This shaft brings the turret's power down through the hollow shank of a driven tool holder. It carries a coupling at the top and a spur gear at the bottom.

Heights are from the lower face of the ball bearing:
- Gear: bore 12 mm with two flats 9.5 mm apart, from −10 to 0; its hub bears on the ball bearing's inner ring.
- Ball bearing 12 x 28 x 8 at 0 to 8.
- Drawn-cup needle bearing without an inner ring, for a 12 mm shaft, at 51 to 61.
- Lip seal for 12 mm at 61.5 to 64.5.
- Coupling: bore 12 mm with flats 9.5 mm apart, from 66 to 73.
- The passage between the bearings is 15.5 mm wide.
- Gear and coupling have 15.5 mm recesses at their outer ends and must come off for service.
- 18 Nm at up to 5,000 rpm; gear tooth force 720 N.
- 300 a year.

The needles and the seal lip run straight on the shaft, so its surface must be hard and smooth. That points to 16MnCr5, turned, case hardened and ground.

The middle is 14 mm thick, 0.75 mm clear of the passage all round. Its lower end forms the shoulder for the ball bearing at height 8. Above, the shaft drops to 12 mm for needles and seal.

Both ends have two flats, which drive without a key and keep the section nearly whole. At the flats 18 Nm gives 16 x 18,000 / (π x 9.5³) = 107 MPa, and about 116 MPa with the threaded hole counted.

Each end is tapped M5 for a screw and washer. The shaft stops 0.2 mm short of each washer's seat, so the screws clamp the gear and coupling and not the shaft's own end.

The part in CadQuery (millimetres):

```python
"""Input shaft, coupling end up; the ball bearing's lower face lies at z = 66."""

from math import radians, tan
import cadquery as cq

SNUG = 0.006
TIGHT = 0.01
GAP = 0.2  # left open so that a screw or nut clamps
EDGE = 0.5
DRILL_POINT = 140
PITCH = {2.5: 0.45, 3: 0.5, 4: 0.7, 5: 0.8, 6: 1, 8: 1.25, 10: 1, 15: 1, 32: 1.5}
FACE = 86
SHANK_TOP = FACE + 45
SMALL_SEAT = (12, 9.5)
B6001 = (12, 28, 8)
HK1210 = (12, 16, 10)
INPUT_BRG = 66
NEEDLE_BRG = 117
COUPLING_Z = SHANK_TOP + 1
COUPLING_FLOOR = 139
INPUT_FLOOR = 56
INPUT_BODY = 14
END_TAP = 10.5


def turned(outline):
    points = [(d / 2, z) for d, z in outline]
    return cq.Workplane("XZ").polyline(points).close().revolve(360, (0, 0, 0), (0, 1, 0))


def solid(outline):
    return turned([(0, outline[0][1]), *outline, (0, outline[-1][1])])


def point_length(d):
    return d / 2 / tan(radians(DRILL_POINT / 2))


def core_depth(m, thread):
    return thread + 1.6 * PITCH[m]


def tap(z, toward, m, thread):
    """Tapped hole on the axis that ends in the drill's point."""
    d = m - PITCH[m]
    depth = core_depth(m, thread)
    outline = [(0, 0), (m, 0), (m, thread), (d, thread), (d, depth), (0, depth + point_length(d))]
    return turned([(w, z + toward * h) for w, h in outline])


def drive_flats(seat, z0, z1):
    x = (seat[1] - SNUG) / 2 + seat[0] / 2
    return (
        cq.Workplane("XY", origin=(0, 0, z0))
        .pushPoints([(x, 0), (-x, 0)])
        .box(seat[0], seat[0], z1 - z0, centered=(True, True, False))
    )


def shaft_end(d, z, toward=1):
    return [(d, z - toward * EDGE), (d - 2 * EDGE, z)][::toward]


INPUT_SHAFT = [*shaft_end(SMALL_SEAT[0] - SNUG, INPUT_FLOOR + GAP, -1), (SMALL_SEAT[0] - SNUG, INPUT_BRG + GAP),
               (B6001[0] + TIGHT, INPUT_BRG + GAP), (B6001[0] + TIGHT, INPUT_BRG + B6001[2]), (INPUT_BODY, INPUT_BRG + B6001[2]),
               (INPUT_BODY, NEEDLE_BRG - 2), (HK1210[0], NEEDLE_BRG - 2), (HK1210[0], COUPLING_Z),
               (SMALL_SEAT[0] + TIGHT, COUPLING_Z), *shaft_end(SMALL_SEAT[0] + TIGHT, COUPLING_FLOOR - GAP)]

result = (
    solid(INPUT_SHAFT)
    .cut(drive_flats(SMALL_SEAT, INPUT_FLOOR, INPUT_BRG + GAP))
    .cut(drive_flats(SMALL_SEAT, COUPLING_Z, COUPLING_FLOOR))
    .cut(tap(INPUT_FLOOR + GAP, 1, 5, END_TAP))
    .cut(tap(COUPLING_FLOOR - GAP, -1, 5, END_TAP))
)
```
